A robot's turning column ends its travel by pushing a slider along this rod. Sizes are from the rod's middle.

- Two cast lugs hold the rod in reamed 40 mm bores, from 165 to 205.5 mm on either side. It must sit tight and end about flush.
- The slider has a 40.2 mm bore, 64 mm long, and travels 66 mm each way.
- An elastic ring of 39.5 mm bore and a loose steel crush sleeve of 41 mm bore sit at each end.
- The rod goes in endways, through one lug, after the other parts are in place.
- In an overrun, 120 kN push the slider 51 mm above the rod's axis. The sleeve takes the thrust; the rod and a track under the slider share the tipping moment of 6.1 kN m.
- After that the rod may be renewed, but it must not let go of the slider.
- Wet, dusty hall. 500 a year.

One plain diameter does every job here, since the rod has to slide through both lugs, the slider and the sleeves. I grind it to 40.05 mm: 0.05 mm tight in the lugs, yet 0.15 mm free in the slider. At 410 mm long, it ends about flush with each lug's outer face. A 1 mm chamfer at both ends starts it into the bores.

The overrun decides the material. If the rod took all 6.1 kN m of tipping, its section modulus of 6,283 mm³ would mean up to 970 MPa, which is beyond yield even for 42CrMo4. The track takes a share that is still to be tested, so the rod may come out bent. A tough steel bends and keeps hold of the slider, where a hard one could snap.

It is turned between chuck and centre, ground and blackened.

CAD program (FreeCAD, mm):

```python
"""Stop rod."""

import FreeCAD as App
import Part
from FreeCAD import Vector

rod_d = 40
slider = (60, 64)
buffer = (54, 6)
sleeve = (48, 3.5, 60)
travel = 66
lug = 44
half = travel + slider[1] / 2 + buffer[1] + sleeve[2]

edge = 1
d = rod_d + 0.05
z1 = half + lug - 3

blank = Part.makeCylinder(d / 2, 2 * z1, Vector(0, 0, -z1))
rims = [e for e in blank.Edges if isinstance(e.Curve, Part.Circle)]

result = blank.makeChamfer(edge, rims)
Part.show(result)
```
